- Holds the battery of an indoor patrol robot down on its floor; 100 a year.
- Datum: floor's top face, battery's centreline (x), battery's front edge (y, rearward).
- Battery: 220 mm wide, top 131.5 mm above the floor, 6.8 kg. The tray round its foot reaches x = ±113.5.
- Two foam pads, 50 x 44 x 5 mm, press on the battery at x = ±80 and should be squeezed to 3.5 mm.
- The floor offers M5 threads at x = ±127.5, y = 16 and 44.
- A carrying strap starts at y = 80 and must stay free. Axle blocks end at y = -1.
- Hands and tools reach it only from above, and it comes off at every battery change.
- Worst jolt: 2 g upward, 133 N over both pads.

The job is a strap over a box, taken off from above, so a hat section does it: one strip of 1.5 mm galvanised sheet with four bends and no welding. Cut edges do no harm in a dry room.

The legs stand 229 mm apart inside, 1 mm clear of the tray on each side. The underside lies 135 mm above the floor, which leaves the pads their 3.5 mm. The feet point outward, so a straight key reaches all four M5 screws; their holes are 5.5 mm.

The strip is 50 mm wide, from y = 5 to 55, between the axle blocks and the carrying strap. Each pad pushes with 67 N, 35 mm from the leg. That is 2.3 Nm on a section of 50 x 1.5² / 6 = 19 mm³, or about 122 MPa if the corners gave no help. They do help, so the sheet stays elastic, but it has little to spare.

The part in build123d (millimetres):

```python
"""Battery bridge. The origin lies on the floor's top face, under the middle of the strip: y = 0 here is y = 30 in the brief."""

import math
from functools import cache
from build123d import *

SEAM = 0.15  # half the gap where two flanges of one sheet meet
BATTERY = (220, 186, 130)
TRAY_T = 1.5
TRAY_PLAY = 2
BRIDGE_W = 50
BRIDGE_FOOT = 21
BRIDGE_SCREWS = 28
PAD_SQUEEZED = 3.5
CLEAR = {3: 3.4, 4: 4.5, 5: 5.5, 6: 6.6, 8: 9}
X, Y, Z = Vector(1, 0, 0), Vector(0, 1, 0), Vector(0, 0, 1)
SIDES = (1, -1)


def square(dx, dy=None, z=0):
    return [Pos(sx * dx / 2, sy * (dx if dy is None else dy) / 2, z) for sx in SIDES for sy in SIDES]


def on(frames, spots, then=Location()):
    """Every spot in every frame."""
    return [frame * spot * then for frame in (frames if isinstance(frames, list) else [frames]) for spot in spots]


BRIDGE_X, BRIDGE_H = BATTERY[0] / 2 + TRAY_PLAY + TRAY_T + 1, TRAY_T + BATTERY[2] + PAD_SQUEEZED
BRIDGE_FEET = square(2 * (BRIDGE_X + BRIDGE_FOOT - 8), BRIDGE_SCREWS)


def turned(*profile):
    """A body of revolution about z, from its (radius, z) outline."""
    with BuildPart(mode=Mode.PRIVATE) as body:
        with BuildSketch(Plane.XZ):
            Polygon(*profile, align=None)
        revolve(axis=Axis.Z)
    return body.part


def sink(tool, places):
    with Locations(*places):
        add(tool, mode=Mode.SUBTRACT)


def drill(places, d, depth):
    """Plain holes, from each place down its z."""
    sink(turned((0, 0), (d / 2, 0), (d / 2, -depth), (0, -depth)), places)


def folded(facets, t):
    """Sheet, bent to an inside radius of one thickness wherever a facet shares a side with an earlier one. The metal lies on
    the side from which the first facet runs anticlockwise. Flanges that meet leave a seam."""
    def sides(corners):
        return list(zip(corners, corners[1:] + corners[:1]))

    facets, folds = [[Vector(p) for p in facet] for facet in facets], []
    for j, facet in enumerate(facets[1:], 1):
        i, a, side = next((i, a, s) for i in range(j) for a, s in enumerate(sides(facets[i])) if s in sides(facet) or s[::-1] in sides(facet))
        if side in sides(facet):
            facet.reverse()
        folds.append((i, a, j, sides(facet).index(side[::-1])))
    normals = [sum((p.cross(q) for p, q in sides(facet)), Vector()).normalized() for facet in facets]
    setbacks = [[SEAM if any(side[::-1] in sides(other) for other in facets) else 0 for side in sides(facet)] for facet in facets]
    bends = []
    for i, a, j, b in folds:
        start, end = sides(facets[i])[a]
        along, angle = (end - start).normalized(), normals[i].get_angle(normals[j])
        outward = normals[i].cross(normals[j]).dot(along) > 0
        setbacks[i][a] = setbacks[j][b] = (t if outward else 2 * t) * math.tan(math.radians(angle / 2))
        bends.append((along, angle, outward))
    flats = []
    for facet, normal, back in zip(facets, normals, setbacks):
        inward, flat = [normal.cross(q - p).normalized() for p, q in sides(facet)], []
        for k, corner in enumerate(facet):
            c = inward[k - 1].dot(inward[k])
            flat.append(corner + (inward[k - 1] * (back[k - 1] - back[k] * c) + inward[k] * (back[k] - back[k - 1] * c)) / (1 - c * c))
        flats.append(flat)
    with BuildPart(mode=Mode.PRIVATE) as sheet:
        for flat, normal in zip(flats, normals):
            extrude(Face(Wire.make_polygon(flat)), amount=t, dir=normal)
        for (i, a, j, b), (along, angle, outward) in zip(folds, bends):
            (p, q), (s, r), up = sides(flats[i])[a], sides(flats[j])[b], normals[i] * t
            start, end = p + along * max((r - p).dot(along), 0), q + along * min((s - q).dot(along), 0)
            section = Face(Wire.make_polygon([start, end, end + up, start + up]))
            revolve(section, Axis(start - up, along) if outward else Axis(start + up * 2, -along), angle)
    return sheet.part


def strips(profile, half, along=Y):
    """Facets of a section that is bent one way only: (across, z) corners, reaching half to each side."""
    points = [(X if along == Y else Y) * u + Z * z for u, z in profile]
    return [[p - along * half, q - along * half, q + along * half, p + along * half] for p, q in zip(points, points[1:])]


@cache
def make_battery_bridge():
    half = [(BRIDGE_X, BRIDGE_H), (BRIDGE_X, 0), (BRIDGE_X + BRIDGE_FOOT, 0)]
    with BuildPart() as bridge:
        add(folded(strips([(-x, z) for x, z in half[::-1]] + half, BRIDGE_W / 2), TRAY_T))
        drill(on(Pos(0, 0, TRAY_T), BRIDGE_FEET), CLEAR[5], TRAY_T)
    return bridge.part


result = make_battery_bridge()
```
